- First link of a motor-driven finger: it holds the drive and joins knuckle to tip joint. 800 a year.
- Datum: knuckle axis along y; x to the tip, z to the back.
- Base: cheeks at y = ±6.35, floor at x = -7.2. The link swings 90° and must stop itself on that floor.
- Knuckle: two bushes, 12.5 mm outside, seated at y = ±5.05; bevel wheel 11.9 mm on the +y side from y = 2.3; stack of 8 mm disc springs on the other; a second, inner stack in the wheel's dish, which reaches in to y = 2 until it is drawn up; a 4.3 mm sleeve between the stacks.
- Drive on x: 6 mm bush, with flats 3.9 mm apart toward wheel and springs, up to x = 3.75, 9 mm pinion to 6.4, then a 10 mm cylinder from 6.65 to 48. An M2 set screw at x = 10, 35° from z toward +y, locks the cylinder. Two thin leads return along its back, and pass over the pinion in a 1.9 mm sleeve.
- Tip joint: parallel axis at x = 47.5; sleeves with 4 mm spigots, held by M2 screws. Fork cheeks at y = ±7.35, each with a 1 mm rib inside, above the axis, that starts 1 mm ahead of it in the fork's own frame; flat springs 1.21 mm thick at y = ±6.68. The link must stop the fork 1° behind its rest bend of 29°.
- Knuckle torque up to 1.7 Nm. Sweat.

The springs at y = ±6.68 leave room for a link 12 mm wide, and the drive needs a 10 mm bore, so the side walls are 1 mm. That calls for a strong alloy: 7075-T6, bored and reamed on the solid block before milling thins it, then anodised.

The head grows to a 7 mm radius round the bush seats, leaving 0.75 mm of rim. A web separates the wheel and its inner stack from the outer stack, and carries the pinion's front bush. Heel and chin faces, 7.15 mm from the axis, meet the base's floor just past 0° and 90°, so no separate stops are needed.

A 2 mm groove over the bore carries the leads. At the far end, trunnions stand out to y = ±7.3, with 4 mm counterbores that take the joint's load off the M2 screws. A lobe on each trunnion stops the end link from bending backward.

The part in build123d (millimetres):

```python
"""Finger housing."""

from math import cos, radians, sin
from build123d import *

CUT = Mode.SUBTRACT
SIDES = (1, -1)
SIDE = Plane.XZ  # side outlines are drawn as (x, z)
LINK = 47.5
REST_BEND = 29  # the end link, with the finger stretched
HOUSING_HALF, HOUSING_END, HEAD_R = 6, 50.5, 7
HUMP, HUMP_FROM, HUMP_TO, BACK, BACK_EDGE = 8.8, 8, 30, 6.9, 3.8
VENTS, VENT_D = [(x, y) for x in (7.6, 12.5, 15, 17.5, 20) for y in (-2.3, 2.3)], 1.4
MOTOR_D = 10
MOTOR_FACE = 8
LEADWAY_W, LEADWAY_TOP = 2, 6.3
LEAD_SLOT_W, LEAD_SLOT_X, LEAD_SLOT_TOP = 2.8, 1.4, 7
GRIP_D = 1.9
GRIP_Z = 5.9
LOCK_X = 10
LOCK_ANGLE = 35
THROAT_D, THROAT_FROM, THROAT_TO = 9.3, 3.75, 6.65  # the pinion's room, between its two bushes
NOSE_BUSH_D = 6
NOSE_BUSH_FLATS = 3.9
NOSE_SEAT_FROM = 1
WHEEL_POCKET, SPRING_POCKET, WEB_BORE = (12.2, 2.1), (8.2, 2.1), 4.5  # diameter and floor, on either side of the head's web
DISC_RELIEF = (6.8, NOSE_BUSH_FLATS / 2)  # in the wheel pocket's floor, for the inner discs before they are drawn up
SEAT_D, SEAT_Y = 12.5, 5.05
TRUNNION_D, TRUNNION_Y = 5.6, 7.3
WHEEL_SIDES = (1, 1, 1, 1, -1)  # along y; this link takes the first
BASE_HALF = 9
BASE_FLOOR = 7.2
STOP_FACE, STOP_FROM, STOP_TO = BASE_FLOOR - 0.05, 2.5, 4.8  # heel and chin meet the base's floor just past 0 and 90 degrees
RIB_FROM = 1
RIB_FILLET = 1.2
LOBE_FACE, LOBE_FROM, LOBE_TO = RIB_FROM - 0.07, 2.9, 4.2  # the rib meets a lobe of the trunnion one degree behind the rest bend
SLEEVE_SPIGOT_D, SLEEVE_SEAT = 4, 0.45


def rod(d, a, b, mode=Mode.ADD, d2=None):
    """A cylinder, or a cone, from point a to point b."""
    way = Vector(b) - Vector(a)
    plane = Plane(a, z_dir=way)
    add(Solid.make_cylinder(d / 2, way.length, plane) if d2 is None else Solid.make_cone(d / 2, d2 / 2, way.length, plane), mode=mode)


def block(xs, ys, zs, mode=Mode.ADD, at=Location()):
    low = Vector(min(xs), min(ys), min(zs))
    add(at * Solid.make_box(*(Vector(max(xs), max(ys), max(zs)) - low), Plane(low)), mode=mode)


def outline(corners):
    """A face through corners (u, v) or (u, v, radius)."""
    with BuildSketch() as sketch:
        with BuildLine():
            Polyline([c[:2] for c in corners], close=True)
        make_face()
        for corner in corners:
            if len(corner) > 2:
                fillet(sketch.vertices().sort_by_distance((*corner[:2], 0))[0], corner[2])
    return sketch.face()


def across(face, y0, y1, mode=Mode.ADD):
    """Extrudes a side outline from y0 to y1."""
    extrude(Pos(0, y0, 0) * (SIDE * face), y1 - y0, dir=(0, 1, 0), mode=mode)


def frame_at(x, half, z0, z1, below, above):
    """A rounded rectangle across x."""
    return Plane.YZ.offset(x) * outline([(-half, z0, below), (half, z0, below), (half, z1, above), (-half, z1, above)])


LOCK_WAY = Vector(0, sin(radians(LOCK_ANGLE)), cos(radians(LOCK_ANGLE)))


def drive_housing(side):
    """The link without its tip joint; the wheel lies on the given side, 1 for +y."""
    with BuildPart() as part:
        across(outline([(0.6 - HEAD_R, 0), (HOUSING_END, 0), (HOUSING_END, BACK), (HUMP_TO, BACK, 40), (HUMP_FROM, HUMP, 40), (0.6 - HEAD_R, HUMP, 6.5)]), -HOUSING_HALF, HOUSING_HALF)
        fillet([e for e in part.edges() if abs(e.center().Y) > 1 and e.center().Z > 0.1 and e.center().X < HOUSING_END - 0.1], BACK_EDGE)
        rod(2 * HEAD_R, (0, -HOUSING_HALF, 0), (0, HOUSING_HALF, 0))
        heel = [(0.2 - HEAD_R, 0), (-STOP_FACE, STOP_FROM), (-STOP_FACE, STOP_TO, 1), (0, STOP_TO)]
        across(outline([*heel, *((z, x, *r) for x, z, *r in heel[::-1])]), -HOUSING_HALF, HOUSING_HALF)  # end stops
        with BuildSketch(Plane.YZ):  # round belly
            Circle(HOUSING_HALF)
            Rectangle(3 * HOUSING_HALF, HOUSING_HALF + 1, align=(Align.CENTER, Align.MIN), mode=CUT)
        extrude(amount=HOUSING_END)
        rod(WEB_BORE, (0, -BASE_HALF, 0), (0, BASE_HALF, 0), CUT)
        for s, (d, floor) in ((side, WHEEL_POCKET), (-side, SPRING_POCKET)):
            rod(d, (0, s * floor, 0), (0, s * BASE_HALF, 0), CUT)
            rod(SEAT_D, (0, s * SEAT_Y, 0), (0, s * BASE_HALF, 0), CUT)
        rod(DISC_RELIEF[0], (0, side * DISC_RELIEF[1], 0), (0, side * BASE_HALF, 0), CUT)
        rod(NOSE_BUSH_D, (NOSE_SEAT_FROM, 0, 0), (THROAT_FROM, 0, 0), CUT)
        rod(THROAT_D, (THROAT_FROM, 0, 0), (THROAT_TO, 0, 0), CUT)
        rod(MOTOR_D, (THROAT_TO, 0, 0), (HOUSING_END, 0, 0), CUT)
        rod(MOTOR_D, (HOUSING_END - 0.3, 0, 0), (HOUSING_END, 0, 0), CUT, MOTOR_D + 0.6)
        block((THROAT_TO, HOUSING_END), (-LEADWAY_W / 2, LEADWAY_W / 2), (0, LEADWAY_TOP), CUT)
        rod(GRIP_D, (0, 0, GRIP_Z), (MOTOR_FACE, 0, GRIP_Z), CUT)
        rod(GRIP_D, (MOTOR_FACE, 0, GRIP_Z), (MOTOR_FACE + 0.3 * GRIP_D, 0, GRIP_Z), CUT, 0)
        extrude(frame_at(LEAD_SLOT_X, LEAD_SLOT_W / 2, -12, LEAD_SLOT_TOP, 1.2, 1.2), 10, dir=(-1, 0, 0), mode=CUT)
        rod(2, (LOCK_X, 0, 0), Vector(LOCK_X, 0, 0) + LOCK_WAY * 12, CUT)
        for x, y in VENTS:
            rod(VENT_D, (x, y, 0), (x, y, HUMP), CUT)
    return part.part


def trunnion_outline():
    """Round, with a lobe for the backward stop; drawn as the end link lies at rest."""
    with BuildSketch() as sketch:
        Circle(TRUNNION_D / 2)
        add(outline([(LOBE_FACE, 0), (LOBE_FACE, LOBE_TO), (-0.8, LOBE_TO, 1), (-2.4, 1.4)]))
        with Locations((LOBE_FACE + RIB_FILLET, LOBE_FROM)):
            Circle(RIB_FILLET + 0.01, mode=CUT)
    return sketch.face()


with BuildPart() as barrel:  # keeps the springs' far eyes on their pins
    rod(2 * HOUSING_HALF - 0.2, (LINK, -HOUSING_HALF, 0), (LINK, HOUSING_HALF, 0))
    split(bisect_by=Plane.YZ.offset(HOUSING_END), keep=Keep.BOTTOM)
    split(bisect_by=Plane.XY, keep=Keep.BOTTOM)
    rod(MOTOR_D + 1, (0, 0, 0), (HOUSING_END, 0, 0), CUT)
with BuildPart() as part:
    add([drive_housing(WHEEL_SIDES[0]), barrel.part])
    for s in SIDES:
        across(Pos(LINK, 0) * Rot(0, 0, -REST_BEND) * trunnion_outline(), *sorted((s * (HOUSING_HALF - 0.6), s * TRUNNION_Y)))
        rod(SLEEVE_SPIGOT_D, (LINK, s * (TRUNNION_Y - SLEEVE_SEAT), 0), (LINK, s * TRUNNION_Y, 0), CUT)
    rod(2, (LINK, -TRUNNION_Y, 0), (LINK, TRUNNION_Y, 0), CUT)

result = part.part
```
